- Tightened by hand, it draws a small eye-stud outward and so grips a 1.6 mm sampling probe.
- Datum: the upright flat face, 6 mm wide between edges rounded to 1 mm, that the nut bears on.
- Stud: M4, threaded from 2.1 to 8 above the face. At its root, a collar 5.4 across stands up to 1 proud of the face and must stay free.
- The next nut's axis is 12.8 away, and fingers have to get round both.
- The probe must not slip under 4.7 N along its length, shared by two clamps.
- Salty, mildly acid drips; it is undone at every change of probe.
- Two per machine, 600 a year.

If the nut landed on the collar, it would tighten against the stud itself and never pull the probe. A recess 5.8 mm across and 1.5 mm deep clears the collar, so the nut bears on the face above and below it; at the sides the flat is hardly wider than the recess.

At 9 mm across, the nut leaves 3.8 mm to its neighbour and still gives fingers something to turn. At 8 mm long, it ends level with the stud and uses all of its thread, nearly 6 mm. That is plenty for a plastic M4 at finger torque.

PPSU stands the drips and doesn't rust or seize on its stud. The nut is turned from rod, knurled and tapped in one chucking, then turned round for the recess. On a smooth rim, wet fingers would have only friction to turn by, so the rim has a straight knurl: 36 grooves at 0.8 mm pitch, 0.3 mm deep, 9 mm across the crests. At 600 a year a mould wouldn't pay. A 0.8 mm chamfer takes the sharp edge off the outer end.

CAD program (CadQuery, mm):

```python
"""Clamp nut."""

import cadquery as cq

STUD_M = 4
KNOB_D, KNOB_H, KNOB_RECESS, KNOB_RECESS_L = 9, 8, 5.8, 1.5
KNURL_GROOVES, KNURL_DEPTH = 36, 0.3  # straight, 0.8 pitch

nut = cq.Workplane("XY").circle(KNOB_D / 2).extrude(KNOB_H).faces(">Z").edges().chamfer(0.8)

grooves = (  # a square's corner cuts each 90 degree groove
    cq.Workplane("XY")
    .polarArray(KNOB_D / 2, 0, 360, KNURL_GROOVES)
    .polygon(4, 2 * KNURL_DEPTH)
    .extrude(KNOB_H)
)
nut = nut.cut(grooves)

nut = (
    nut.faces("<Z")
    .workplane(origin=(0, 0, 0))
    .cboreHole(STUD_M, KNOB_RECESS, KNOB_RECESS_L)
)

result = nut
```
